We need the nose of an electric cylinder. It guides the rod and keeps dust out.

Datum: the barrel's front face on the cylinder's axis, z forward. The barrel is 65 mm square, with 7 mm corners, a 50 mm bore and M6 threads on a 46.5 mm square. A chromed 25 mm rod slides 327 mm through the cap. It runs in a bronze bush, 25 × 32 × 20, and is wiped by a seal, 25 × 35 × 5, whose case should end flush with the front.

Side load is only part of the cylinder's own 8 kg. But if the drive overruns, the piston comes up against the cap from inside with 4.07 kN, through a rubber ring of 42 mm outer and 25 mm inner diameter.

The shop is dusty. Ten pieces a year; bush and seal will be replaced over the years.

An overrun tries to push the cap off the barrel. Four M6 screws share 4.07 kN, about 1 kN each, or 51 MPa on 20 mm² of thread. The corner screws that the barrel offers are enough.

The bush is longer than the cap needs to be thick, so it sits mostly in a spigot that reaches 11 mm into the barrel. Outside, 17 mm remains for the bush's end, the seal and the screw heads, which are sunk 6.5 mm. The bush ends flush with the spigot, and the rubber ring strikes both.

Bush and seal are pressed in from opposite ends, with 3 mm of 26 mm bore between them. Each stops on its own shoulder and is drawn out the way it went in.

All round seats are turned from 90 mm bar of aluminium 6061, so the bush lies true to the spigot. The outside is then milled to the barrel's square.

CAD program (OpenSCAD, mm):

```openscad
// Front cap.

$fn = 96;
eps = 0.01;

LEAD_IN = 0.5;
CLEARANCE = 6.6;  // M6
COUNTERBORE = 11;
BARREL = 65;
BARREL_BORE = 50;
BARREL_R = 7;
BARREL_PITCH = 46.5;
BARREL_PLAY = 0.15;
ROD_D = 25;
FRONT_CAP_T = 17;
FRONT_SPIGOT_L = 11;
ROD_BUSH_D = 32;
ROD_BUSH_L = 20;
WIPER_D = 35;
WIPER_W = 5;

// Cuts a counterbored through hole down from its mouth at z = 0.
module screw_hole(depth, sunk) {
    translate([0, 0, -depth - eps])
        cylinder(d = CLEARANCE, h = depth + 2 * eps);
    translate([0, 0, -sunk])
        cylinder(d = COUNTERBORE, h = sunk + eps);
}

module grid(x_pitch, y_pitch, z) {
    for (i = [-1, 1], j = [-1, 1])
        translate([i * x_pitch / 2, j * y_pitch / 2, z])
            children();
}

// Revolves a section of [diameter, z] points.
module turn(profile) {
    rotate_extrude()
        polygon([for (p = profile) [p[0] / 2, p[1]]]);
}

module rounded_square(side, corner) {
    offset(r = corner)
        square(side - 2 * corner, center = true);
}

C = LEAD_IN;  // chamfer in the turned sections below; it takes 2 C off a diameter

module tie_holes(z) {
    grid(BARREL_PITCH, BARREL_PITCH, z)
        children();
}

END_BAR_D = 90;  // the square end blocks are milled from round bar
BARREL_SPIGOT_D = BARREL_BORE - BARREL_PLAY;
FRONT_CAP_PROFILE = [
    [ROD_BUSH_D + 2 * C, -FRONT_SPIGOT_L],
    [BARREL_SPIGOT_D - 2 * C, -FRONT_SPIGOT_L],
    [BARREL_SPIGOT_D, 2 * C - FRONT_SPIGOT_L],
    [BARREL_SPIGOT_D, 0],
    [END_BAR_D, 0],
    [END_BAR_D, FRONT_CAP_T],
    [WIPER_D + 2 * C, FRONT_CAP_T],
    [WIPER_D, FRONT_CAP_T - C],
    [WIPER_D, FRONT_CAP_T - WIPER_W],
    [ROD_D + 1, FRONT_CAP_T - WIPER_W],
    [ROD_D + 1, ROD_BUSH_L - FRONT_SPIGOT_L],
    [ROD_BUSH_D, ROD_BUSH_L - FRONT_SPIGOT_L],
    [ROD_BUSH_D, C - FRONT_SPIGOT_L],
];

difference() {
    intersection() {
        turn(FRONT_CAP_PROFILE);
        linear_extrude(height = 2 * (FRONT_CAP_T + 1), center = true)
            rounded_square(BARREL, BARREL_R);
    }
    tie_holes(FRONT_CAP_T)
        screw_hole(FRONT_CAP_T, sunk = 6.5);
}
```
